In a small flying toy a soft lithium pouch cell lies flat under a circuit board. Solder tips must never press into the pouch, even when the toy is dropped.

- Pouch: 20 × 25 mm seen from above, with edges rounded to 1.2 mm.
- The gap from the top of the pouch to the underside of the board is 2.4 mm.
- Solder tips reach 0.6 mm down from the board.
- Two cell leads, 0.8 mm thick, run through the same gap, above this part.
- It must stay on the pouch while the board is lowered by hand.
- 200,000 a year.

A soft layer on the pouch spreads the load of any tip that comes down on it, so I use self-adhesive foam, blanked from strip on a steel-rule die. The adhesive holds it while the board goes in.

The thickness comes from the gap: 1.0 mm of foam leaves 1.4 mm, in which the 0.8 mm leads pass beside the solder tips with 0.6 mm to spare. The flat top of the pouch is 17.6 × 22.6 mm inside its rounded edges. A pad of 16 × 18 mm stays on that flat, so no edge hangs over the curve and peels. The corners are rounded to 1.5 mm for the same reason.

CAD program (CadQuery, mm):

```python
"""Cell pad. Foam on the pouch, which keeps the board's parts and solder tips off it."""

import cadquery as cq

PAD_W, PAD_L, PAD_T, PAD_CORNER_R = 16.0, 18.0, 1.0, 1.5

result = (
    cq.Workplane("XY")
    .box(PAD_W, PAD_L, PAD_T, centered=(True, True, False))
    .edges("|Z")
    .fillet(PAD_CORNER_R)
)
```
